Three button-head bolts hold the leaf springs of a prosthetic foot to its adapter. This part spreads their force over the lowest spring.

All positions are along the clamp (s, rearward from the front bolt row) and across it.

- Bolts: M6 × 35, heads 10.5 mm across, 8.3 kN each, at s = 0, ±11.5 mm, and s = 25, centre.
- Of each bolt's length, 19.3 mm lies in the layers above. The thread beyond is blind, 10.7 mm deep, and needs 9 mm of engagement.
- Two 4 mm dowels stand 4.7 mm out of the layers at s = 12, ±11.5 mm. They carry this part until the bolts are in.
- The spring is carbon fibre, 41 mm wide, ends half-round at s = 33, and is covered by a thin film. It continues forward and bends down over this part's front at heel strike, pressing with about 6.6 kN on 33 mm of width. It bears about 200 MPa across its thickness.
- Light weight matters. Outdoor use; 3,000 a year.

Bolt length sets the thickness: 35 − 19.3 − 10.7 = 5 mm at least, and 6.7 mm at most for 9 mm of thread. I choose 6.5 mm for stiffness, which leaves 9.2 mm engaged and covers the dowels' 4.7 mm. Aluminium 7075-T6 keeps it light; under a head it sees about 8,300 N / 46 mm² = 180 MPa.

The plan is 46 mm long and 35 mm wide, just enough for the front heads, and narrows toward the rear bolt.

A square front edge would cut into the bending spring. From s = −7 forward the face curves away at 50 mm radius, so the spring rolls onto it. With 200 N/mm and 8,500 MPa across the plies, contact pressure is √(200 × 8,500 / (π × 50)) = 104 MPa. The other outer edges toward the spring have a 1 mm radius.

It is milled from flat bar, with curve and bearing face in one set-up, then anodised. Holes are 6.6 mm for bolts and 4.4 mm for dowels.

CAD program (build123d, mm):

```python
"""Pressure plate."""

from build123d import *

LEAF_W = 41
FRONT_BOLTS, REAR_BOLT, DOWELS_AT, ROW_Y = 0, 25, 12, 11.5
BOLT_HOLE = 6.6
DOWEL_CLEAR = 4.4
PLATE_T, PLATE_EDGE_R, PLATE_SIDE = 6.5, 1, [(-13, 17.5, 4), (15, 17.5, 8), (33, 5, 4)]
FLARE_R = 50
PLATE_FLARE = -7
LEAD_IN = 0.3
BOLTS = [(FRONT_BOLTS, -ROW_Y), (FRONT_BOLTS, ROW_Y), (REAR_BOLT, 0)]
DOWELS = [(DOWELS_AT, -ROW_Y), (DOWELS_AT, ROW_Y)]


def clamp_holes(plane, dowel_hole):
    with BuildSketch(plane) as holes:
        with Locations(BOLTS):
            Circle(BOLT_HOLE / 2)
        with Locations(DOWELS):
            Circle(dowel_hole / 2)
    return holes.sketch


def corners(side):
    """Both sides of a symmetric outline, once round."""
    return [(x, -y, radius) for x, y, radius in side] + side[::-1]


def clamp_layer(side, thickness):
    with BuildPart() as part:
        with BuildSketch() as outline:
            Polygon([corner[:2] for corner in corners(side)], align=None)
            for x, y, radius in corners(side):
                fillet(outline.vertices().sort_by_distance((x, y))[0], radius)
        extrude(amount=thickness)
        extrude(clamp_holes(Plane.XY, DOWEL_CLEAR), amount=thickness, mode=Mode.SUBTRACT)
    return part.part


def flare(plane, start):
    """What is taken off a clamping face ahead of along = start. The plane's x runs along the face, and its y into the metal."""
    with BuildSketch(plane) as relief:
        with Locations((start, 0)):
            Rectangle(FLARE_R / 2, FLARE_R, align=(Align.MAX, Align.CENTER))
        with Locations((start, FLARE_R)):
            Circle(FLARE_R, mode=Mode.SUBTRACT)
    return relief.sketch


layer = clamp_layer(PLATE_SIDE, PLATE_T)
with BuildPart() as part:
    add(layer)
    # The outer edges toward the leaf are rounded, the others are broken, and the front flares
    fillet(part.faces().sort_by(Axis.Z)[-1].outer_wire().edges(), PLATE_EDGE_R)
    outside, inside = (part.faces().filter_by(Plane.XY).sort_by(Axis.Z)[k] for k in (0, -1))
    chamfer([*outside.edges(), *(edge for hole in inside.inner_wires() for edge in hole.edges())], LEAD_IN)
    extrude(flare(Plane((0, 0, PLATE_T), x_dir=(1, 0, 0), z_dir=(0, 1, 0)), PLATE_FLARE), amount=LEAF_W / 2, both=True, mode=Mode.SUBTRACT)

result = part.part
```
